Circuit boards lie on this part while an oven solders them from above at up to 280 °C.

Datum: x from the centre, y back from the door's inner plate, z from this part's underside.

- Boards up to 235 (x) by 180 (y) mm, 0.5 kg, lying flat; no screw heads or edges under them, and no sliding off.
- Chamber walls at x ±122; rear louvres begin at y 192.
- Two steel runners carry it. Their flanges lie at z 0 from x ±92.5 to ±105.5, and their outer faces at x ±105.5 run downward. They must be located sideways while they are joined to it.
- The door plate at the front is joined to it. Its window is 160 wide, from z +1 to +29, and the boards must be visible through it.
- Cooling air rises through it from below.
- Wiped with alcohol; flux drips on it.

3,000 a year.

Flux, alcohol and 280 °C rule out paint, and welding to steel runners suits stainless 304. At 0.8 mm, with walls folded up on four sides, it carries 5 N easily and stays light, so it takes little of the heater's power.

Outside it is 239 x 190 x 14 mm. Between the bends the floor is flat over 235.8 x 186.8 mm, enough for the largest board. It leaves 2.5 mm to each chamber wall and 2 mm to the louvres.

Eighty slots of 31 x 4 mm open about 9,600 mm² to the air. They end at x ±86.5, 6 mm inside the runners' flanges, so the weld area is whole. The front wall is cut away over 164 mm behind the window; the 35.5 mm left at each end takes the welds to the door plate.

Each runner fits between two pairs of lanced tabs, 36 and 165 mm back, which locate it for welding with its outer face at x ±105.5. A single tab outside it would stop it only outward and at one place, so the runner could still shift inward or turn. The outer tabs are 8 mm wide and the inner ones 4 mm. All stand 0.2 mm off the runner, so it strays by at most 0.2 mm at the tabs and 0.3 mm at its ends. The inner tabs stand crosswise, so that no bend radius meets the flange's edge, and reach only 3.6 mm down, as the chamber's floor lies 6 mm below the tray between the runners. A turret punch makes slots and tabs with standard tools before the brake folds the walls.

The part in CadQuery (millimetres):

```python
"""Tray. The brief's datum lies at y 19 and z 37 here; x is the same."""

import cadquery as cq

SIDES = (-1, 1)
STEEL = 1.0
STAINLESS = 0.8
BEND = 2 * STEEL  # the walls stop this far short of the corners
CORNER_GAP = 0.2  # between a runner and its tabs
WINDOW_W = 160
PANE_T = 3
GASKET_SET = 2
DOOR_CORE = 8
DOOR_ROOM = DOOR_CORE + 2 * (PANE_T + GASKET_SET)
TRAY_W, TRAY_L, TRAY_H, TRAY_Z = 239, 190, 14, 37
TRAY_Y = DOOR_ROOM + STEEL
TRAY_NOTCH = WINDOW_W + 4  # the front wall is cut away behind the window; each of its two ends takes two spot welds
SLOT_L, SLOT_W, SLOT_PITCH, SLOTS, SLOTS_Y = 31, 4, (35.5, 9), (5, 16), 131.5
LANCE, INNER_LANCE, LANCE_Y = 8, 4, (55, 184)  # the inner tabs' windows lie in front of the first row of slots and between two others
SLIDE_T = 10
SLIDE_X = 94
RUNNER_X = SLIDE_X + SLIDE_T
RUNNER_T = 1.5
RUNNER_LEG = 13  # width of the flange under the tray
LANCE_X = RUNNER_X + RUNNER_T + CORNER_GAP + STAINLESS / 2
INNER_LANCE_X = RUNNER_X + RUNNER_T - RUNNER_LEG - CORNER_GAP - INNER_LANCE / 2


def folded(workplane, start, end, bottom, top, t):
    """Section of a sheet folded up at start and end, with inner bend radius t."""
    outer = 2 * t
    return (
        workplane.moveTo(start, top)
        .lineTo(start, bottom + outer)
        .tangentArcPoint((outer, -outer))
        .lineTo(end - outer, bottom)
        .tangentArcPoint((outer, outer))
        .lineTo(end, top)
        .lineTo(end - t, top)
        .lineTo(end - t, bottom + outer)
        .tangentArcPoint((-t, -t))
        .lineTo(start + outer, bottom + t)
        .tangentArcPoint((-t, t))
        .lineTo(start + t, top)
        .close()
    )


half, rear, rim = TRAY_W / 2, TRAY_Y + TRAY_L, TRAY_Z + TRAY_H

side_walls = folded(
    cq.Workplane("XZ", origin=(0, rear - BEND, 0)), -half, half, TRAY_Z, rim, STAINLESS
).extrude(TRAY_L - 2 * BEND)
end_walls = folded(cq.Workplane("YZ"), TRAY_Y, rear, TRAY_Z, rim, STAINLESS).extrude(half - BEND, both=True)

notch = cq.Workplane("XY", origin=(0, TRAY_Y, TRAY_Z)).box(
    TRAY_NOTCH, 2 * BEND, TRAY_H, centered=(True, True, False)
)
slots = (
    cq.Workplane("XY", origin=(0, SLOTS_Y, TRAY_Z))
    .rarray(*SLOT_PITCH, *SLOTS)
    .slot2D(SLOT_L, SLOT_W)
    .extrude(STAINLESS)
)
windows = (
    cq.Workplane("XY", origin=(0, 0, TRAY_Z))
    .pushPoints([(s * (LANCE_X + LANCE / 2), y) for s in SIDES for y in LANCE_Y])
    .rect(LANCE, LANCE)
    .extrude(STAINLESS)
)
inner_windows = (
    cq.Workplane("XY", origin=(0, 0, TRAY_Z))
    .pushPoints([(s * INNER_LANCE_X, y + INNER_LANCE / 2) for s in SIDES for y in LANCE_Y])
    .rect(INNER_LANCE, INNER_LANCE)
    .extrude(STAINLESS)
)
# lanced tabs keep the runners from shifting outward
tabs = (
    cq.Workplane("XY", origin=(0, 0, TRAY_Z + STAINLESS / 2 - LANCE))
    .pushPoints([(s * LANCE_X, y) for s in SIDES for y in LANCE_Y])
    .box(STAINLESS, LANCE, LANCE + STAINLESS / 2, centered=(True, True, False))
)
# and these from shifting inward; they stand crosswise, with a cut edge toward the runner's flange
inner_tabs = (
    cq.Workplane("XY", origin=(0, 0, TRAY_Z + STAINLESS / 2 - INNER_LANCE))
    .pushPoints([(s * INNER_LANCE_X, y) for s in SIDES for y in LANCE_Y])
    .box(INNER_LANCE, STAINLESS, INNER_LANCE + STAINLESS / 2, centered=(True, True, False))
)

result = (
    side_walls.union(end_walls)
    .cut(notch)
    .cut(slots)
    .cut(windows)
    .cut(inner_windows)
    .union(tabs)
    .union(inner_tabs)
)
```
